This is the face half of a moving display doll's head, and it carries the rear half, wig and cap. The datum is the nod pin's middle, with x to her left, y back and z up. It mounts on a block whose front is at y = −8 mm, with 3.2 mm through-holes at x = −2, z = 24 and 42 mm. The rear half is fixed by 2.9 mm screws at x = ±27, z = 28 mm. Two flat-backed glass eyes, 14.8 × 6.8 mm, sit near x = 20 and −18, y = −27, z = 9 mm, each facing 23° outward. The wig fits a head 90 mm wide and 95 mm deep, and hides everything behind y = 20 mm. A 30 mm wide fork below the pin must stay clear while the head nods. A visitor may press 100 N on the crown. Indoor use, 20 a year.

A face has no flat to machine from, and 20 a year would not pay for a mould, so it is printed in PA12 powder and painted. The wall is 2.5 mm, which leaves the inside open for the fork.

The half ends at y = 21 mm. That puts the joint just under the wig's edge.

Two 8 mm bosses run from the face wall back to the block at y = −8 mm, and two more end at the joint for the rear half. All have 2.3 mm pilot holes, 11 mm deep, for 2.9 mm screws. The face bosses carry the whole head. With 50 N each over about 28 mm, taken as plain cantilevers, they see 1,400 / 50 = 28 MPa. PA12 breaks at about 45 MPa, so this is the point to test.

Each eye gets an elliptical recess with a flat floor, 2 mm thick, and a 2 mm rim around it. The glass then beds on a full face of glue at the right angle. The inside of the face wall, only about 1 mm thick there, lies up to 2.3 mm above the floor. A rim 1.2 mm high would join the wall only at the outer corner of each eye, with a slot of up to 1.1 mm round the rest, and a thumb on the glass could break the seat off. The rim therefore runs up into the wall all round. It ends 0.1 mm under the face, so that nothing stands out beside the glass.

The model, in CadQuery:

```python
"""Head front."""

import math
import cadquery as cq

HEAD_AT = cq.Location((2, -17, 189)) * cq.Location((0, 0, 0), (0, 1, 0), 3) * cq.Location((0, 0, 0), (1, 0, 0), 8)  # on the torso
SHELL = 2.5
HEAD_ROWS = [(-73, 17, -9, 25), (-64, 17, -9, 25), (-57, 19, -15, 26), (-52, 24, -29, 27), (-46, 33, -38, 30), (-38, 39, -43, 34), (-29, 43, -45, 39), (-20, 44, -45, 43),
             (-11, 45, -45, 46), (-2, 45, -45, 48), (8, 45, -46, 49), (20, 44, -45, 48), (32, 38, -39, 42), (42, 28, -28, 32), (48, 16, -15, 19), (50, 5, -3, 7)]
FEATURES = [(0, -19, 5, 4.5, 6), (0, -10, 3.5, 8, 3), (5, -21, 3, 2.5, 2), (19, -5, 10, 5.5, -2.5), (19, 3, 12, 3, 1), (24, -23, 11, 10, 3),
            (0, -29, 8, 2.2, 2.8), (0, -31.5, 10, 1.4, -1.5), (0, -34, 6.5, 2.2, 2.8), (0, -44, 9, 5, 2.5)]
EYE_X, EYE_Z, EYE_W, EYE_H, EYE_FLOOR = 19, -5, 15, 7, -35.5
NOD_Z = 170
NOD_LEVER = 25
BLOCK_X = (-9, 5)
BLOCK_Y = 8
BLOCK_FACE_ZS = (24, 42)
HEAD_SEAM = 21
HEAD_SCREWS = [(x, 28) for x in (-27, 27)]


def between(rows, steps):
    """The rows, and steps - 1 more between each two, on curves that never overshoot them."""
    rates = [[v - u for u, v in zip(a, b)] for a, b in zip(rows, rows[1:])]
    slopes = [rates[0], *([2 * p * q / (p + q) if p * q > 0 else 0 for p, q in zip(a, b)] for a, b in zip(rates, rates[1:])), rates[-1]]
    return [[(1 + 2 * t) * (1 - t) ** 2 * a + t * (1 - t) ** 2 * p + t * t * (3 - 2 * t) * b + t * t * (t - 1) * q for a, b, p, q in zip(rows[k], rows[k + 1], slopes[k], slopes[k + 1])]
            for k in range(len(rows) - 1) for t in (i / steps for i in range(steps))] + [list(rows[-1])]


def turns(count):
    """Bearings round a section, from the back."""
    return [math.pi / 2 + 2 * math.pi * k / count for k in range(count)]


def oval(x0, x1, y0, y1, z, turn):
    """A point of an oval section."""
    return cq.Vector((x0 + x1) / 2 + (x1 - x0) / 2 * math.cos(turn), (y0 + y1) / 2 + (y1 - y0) / 2 * math.sin(turn), z)


def hump(x, half):
    return math.exp(-((x / half) ** 2))


def carried(place, rings):
    plane = cq.Plane(place)
    return [[plane.toWorldCoords(p) for p in ring] for ring in rings]


def lifted(rings, by):
    """The same sections, by further out, square to the surface. The last end has a lid, which moves too."""
    last, out = len(rings) - 1, []
    for i, ring in enumerate(rings):
        before, after = rings[max(i - 1, 0)], rings[min(i + 1, last)]
        ways = []
        for k, p in enumerate(ring):
            along = (after[k] - p).normalized() + (p - before[k]).normalized() if 0 < i < last else after[k] - before[k]
            ways.append((ring[(k + 1) % len(ring)] - ring[k - 1]).cross(along).normalized())
        if i in (0, last):
            axis = (ring[len(ring) // 3] - ring[0]).cross(ring[2 * len(ring) // 3] - ring[0]).normalized()
            ways = [w - axis * w.dot(axis) + axis * (1.0 if i == last else 0.0) for w in ways]
        out.append([p + w * by for p, w in zip(ring, ways)])
    return out


def form(rings):
    """A smooth solid through sections of points."""
    return cq.Solid.makeLoft([
        cq.Wire.assembleEdges([cq.Edge.makeSpline(ring, periodic=True, parameters=list(range(len(ring) + 1)))])
        for ring in rings
    ])


def skin(inside, outside):
    """The wall between two lofts, open at the bottom."""
    outer, inner = (cq.Workplane(obj=form(rings)) for rings in (outside, inside))
    rim = cq.Face.makeFromWires(outer.faces("<Z").val().outerWire(), [inner.faces("<Z").val().outerWire()])
    faces = outer.faces("not <Z").vals() + inner.faces("not <Z").vals() + [rim]
    return cq.Solid.makeSolid(cq.Shell.makeShell(faces)).fix()


def head_rings(out=0.0, modelled=False):
    rings = []
    for z, w, y0, y1 in between(HEAD_ROWS, 4 if modelled else 2):
        ring = []
        for t in turns(72 if modelled else 32):
            p = oval(-w, w, y0, y1, z, t + (0.6 * math.cos(t) if modelled else 0))
            rise = sum(r * hump(p.z - fz, h) * sum(hump(p.x - x, b) for x in {fx, -fx}) for fx, fz, b, h, r in FEATURES) if modelled and p.y < 0 else 0
            ring.append(p - cq.Vector(0, rise, 0))
        rings.append(ring)
    return lifted(rings, out) if out else rings


BLOCK_MID = sum(BLOCK_X) / 2


def pillars(within, places, y0, y1, d=8):
    """Bosses along y that end in the wall."""
    return (
        cq.Workplane("XZ", origin=(0, y1, 0))
        .pushPoints(places)
        .circle(d / 2)
        .extrude(y1 - y0)
        .intersect(cq.Workplane(obj=within))
    )


ON_PIN = cq.Location((0, NOD_LEVER, -NOD_Z)) * HEAD_AT  # the head, seen from the nod pin
EYES = [
    ON_PIN * cq.Location(cq.Plane(origin=(s * EYE_X, EYE_FLOOR, EYE_Z), xDir=(1, 0.42 * s, 0), normal=(0.42 * s, -1, 0)))
    for s in (-1, 1)
]

shell = skin(carried(ON_PIN, head_rings(-SHELL)), carried(ON_PIN, head_rings(modelled=True)))
middle = form(carried(ON_PIN, head_rings(-SHELL / 2)))  # the solid within the middle of the wall
under_face = form(carried(ON_PIN, head_rings(-0.1, modelled=True)))  # the solid head, to just under the face

part = cq.Workplane(obj=shell).intersect(
    cq.Workplane("XY", origin=(-60, -70, -70)).box(120, HEAD_SEAM + 70, 160, centered=False)
)

for places, y in ((HEAD_SCREWS, HEAD_SEAM), ([(BLOCK_MID, z) for z in BLOCK_FACE_ZS], -BLOCK_Y)):
    part = part.union(pillars(middle, places, -70, y))
    part = part.cut(cq.Workplane("XZ", origin=(0, y, 0)).pushPoints(places).circle(2.3 / 2).extrude(11))

for eye in EYES:
    seat = (  # its rim runs up into the wall all round
        cq.Workplane(cq.Plane(eye))
        .workplane(offset=-2)
        .ellipse(EYE_W / 2 + 2, EYE_H / 2 + 2)
        .extrude(10)
        .intersect(cq.Workplane(obj=under_face))
    )
    part = part.union(seat)
    part = part.cut(cq.Workplane(cq.Plane(eye)).ellipse(EYE_W / 2, EYE_H / 2).extrude(10))

result = part
```
